Inside a powered hand, a square slider pulls each finger, and this piece guides it and surrounds the motor beside it. Take the lead screw's axis at the top of the bearing block as datum, z toward the finger and y toward the motor. The slider is 8 mm square and necked to 6 mm across x above z = 39.25 in its open position; it travels 23.3 mm down from there and must stop at that height. The motor, 10 mm round, stands at y = 10.35 up to z = 34, with its leads on top. The bearing block below is 13.4 mm wide, reaches from y = -5.4 to 17, and presses up with 180 N; the hand's frame takes this at z = 41.5, where it reaches forward only to y = 4.6 to 8.6, depending on the finger, and also lies behind, at y = 17. Frame ribs stand 14 mm apart and can be recessed locally. We need 1,200 a year.

The 180 N rises on the screw's axis, but the frame takes it up to 8.6 mm further back, so the housing is a column that is also bent, by up to 180 x 8.6 = 1,550 N mm. The walls round the slider's channel are weakest beside the upper ear, with about 60 mm² and a section modulus of 140 mm³. They see at most 180 / 60 + 1,550 / 140 = 14 MPa, against about 45 MPa for sintered PA12, so nylon is enough. I laser-sinter it in PA12 with its bores upright, which gives both long channels without a mould.

It has the block's outline and fills the 41.5 mm up to the frame. The slider's channel is 8.3 mm square, 0.15 mm of play on each side. At z = 39.25 it narrows to 6.3 mm across x: the neck passes and the slider's shoulders stop underneath, so the open position needs no extra part.

The motor has a 10.3 mm bore with open sides, and a window at the top lets its leads out toward the frame. Two ears, placed diagonally at z = 8 and 29, take M2 screws into the frame. They hold the housing in place and keep the off-centre load from tipping it: they stand 21 mm apart in height, so the lower screw pulls with up to 1,550 / 21 = 74 N, about 10 MPa on the nylon under its head. They need the local recesses in the ribs. Two pilot holes underneath take the block's tapping screws.

CAD program (FreeCAD, mm):

```python
"""Drive housing. The guide narrows at its top: there the slider's shoulders stop when the finger is open."""

import math
import FreeCAD as App
import Part
from FreeCAD import Vector

PRINT_PLAY = 0.2
BREAK = 0.3  # lead-in chamfers
TIP_SCREW = 1.6
DRIVE_PIN = (-10, 13)
DRIVE_LINK = 8
FOLDING_LINK = 5.5
BRIDGE_UNDER = -14.5
SCREW_Y, BLOCK_TOP = -12.6, -56  # from the knuckle pivot
MODULE = 0.3
FINGER_GEARS = (15, 54)
CENTRES = MODULE * sum(FINGER_GEARS) / 2
BLOCK_HALF, BLOCK_BACK = 6.7, CENTRES + 6.7
BLOCK = [(BLOCK_HALF, BLOCK_BACK, 1.5), (-BLOCK_HALF, BLOCK_BACK, 1.5), (-BLOCK_HALF, 7, 10), (-5.4, -5.4, 3),
         (5.4, -5.4, 3), (BLOCK_HALF, 7, 10)]
BLOCK_SCREWS = [(-4.7, 5), (4.7, 5)]
MOTOR_D = 10
SLIDER = 8
SLIDER_ROUND = 1.5
SLIDER_NECK = 6
SLIDER_SHOULDER = -16.5
HOUSING_H = BRIDGE_UNDER - BLOCK_TOP
EARS, EAR_R, EAR_H = [(7.4, 29), (-7.4, 8)], 2.4, 3
WIRE_WINDOW = (10.2, 7.5)


def slider_height(pin, link):
    """Where a link of this length from the pin meets the lead screw's axis."""
    return pin[1] - math.sqrt(link ** 2 - pin[0] ** 2)


FINGER_PULL = (DRIVE_PIN[0] - SCREW_Y, DRIVE_PIN[1] - BLOCK_TOP)
SLIDER_STOP = slider_height(FINGER_PULL, DRIVE_LINK + FOLDING_LINK) + SLIDER_SHOULDER


def closed(turns):
    """A face from turns (entry, middle, exit), joined by straight lines."""
    edges = []
    for (a, middle, b), following in zip(turns, turns[1:] + turns[:1]):
        edges.append(Part.Arc(a, middle, b).toShape())
        if (following[0] - b).Length > 1e-6:
            edges.append(Part.LineSegment(b, following[0]).toShape())
    return Part.Face(Part.Wire(edges))


def outline(corners):
    """A polygon with filleted corners."""
    points, turns = [Vector(x, y, 0) for x, y, _ in corners], []
    for k, (p, (_, _, r)) in enumerate(zip(points, corners)):
        u, v = (points[k - 1] - p).normalize(), (points[(k + 1) % len(points)] - p).normalize()
        half = math.acos(max(u.dot(v), -1)) / 2
        run = r / math.tan(half)
        turns.append((p + u * run, p + (u + v).normalize() * (r / math.sin(half) - r), p + v * run))
    return closed(turns)


def bar(x0, x1, y, width):
    """A level bar with round ends."""
    x0, x1 = sorted((x0, x1))
    r = width / 2
    return closed([(Vector(x1, y - r, 0), Vector(x1 + r, y, 0), Vector(x1, y + r, 0)),
                   (Vector(x0, y + r, 0), Vector(x0 - r, y, 0), Vector(x0, y - r, 0))])


def panel(a0, a1, b0, b1, r):
    return outline([(a0, b0, r), (a1, b0, r), (a1, b1, r), (a0, b1, r)])


def across(face, width=60):
    """Extrudes along x; the face's x and y become y and z."""
    turned = face.rotated(Vector(0, 0, 0), Vector(1, 1, 1), 120)
    return turned.translated(Vector(-width / 2, 0, 0)).extrude(Vector(width, 0, 0))


def along_y(face, y0, y1):
    """Extrudes along y; the face's y becomes z."""
    turned = face.rotated(Vector(0, 0, 0), Vector(1, 0, 0), 90)
    return turned.translated(Vector(0, y0, 0)).extrude(Vector(0, y1 - y0, 0))


ear_face, neck = BLOCK_BACK - EAR_H, SLIDER_NECK / 2 + 0.15
part = outline(BLOCK).extrude(Vector(0, 0, HOUSING_H))
for x, z in EARS:
    part = part.fuse(along_y(bar(0, x, z, 2 * EAR_R), ear_face, BLOCK_BACK)).removeSplitter()
    # the way in for the screw, open to the side
    part = part.cut(along_y(bar(x, 2 * x, z, 4.2), -10, ear_face))
    part = part.cut(Part.makeCylinder((2 + PRINT_PLAY) / 2, EAR_H, Vector(x, ear_face, z), Vector(0, 1, 0)))

# slider guide, with the shoulders left standing above the stop
reach = SLIDER / 2 + 0.15
guide = panel(-reach, reach, -reach, reach, SLIDER_ROUND).extrude(Vector(0, 0, HOUSING_H))
for x in (neck, -neck - 2):
    guide = guide.cut(Part.makeBox(2, 2 * SLIDER, HOUSING_H, Vector(x, -SLIDER, SLIDER_STOP)))
part = part.cut(guide).removeSplitter()
mouth = [e for e in part.Edges if e.CenterOfMass.z < 0.01
         and all(max(abs(v.X), abs(v.Y)) < reach + 0.01 for v in e.Vertexes)]
part = part.makeChamfer(BREAK, mouth)

corners = Part.makeBox(20, BLOCK_BACK - CENTRES - 1, 3, Vector(-10, CENTRES + 1, HOUSING_H - 2))
corners = corners.cut(along_y(panel(-BLOCK_HALF, BLOCK_HALF, 0, HOUSING_H, 2), 0, BLOCK_BACK + 1))
part = part.cut(corners)
part = part.cut(Part.makeCylinder((MOTOR_D + 0.3) / 2, HOUSING_H, Vector(0, CENTRES, 0)))
part = part.cut(across(panel(CENTRES - 3.6, CENTRES + 3.6, 7, 32, 1.5)))
part = part.cut(along_y(panel(-3.5, 3.5, HOUSING_H - WIRE_WINDOW[1], HOUSING_H + 2, 1), CENTRES, BLOCK_BACK))
for x, y in BLOCK_SCREWS:
    part = part.cut(Part.makeCylinder(0.78 * TIP_SCREW / 2, 6.8, Vector(x, y, 0)))

result = part.removeSplitter()
Part.show(result)
```
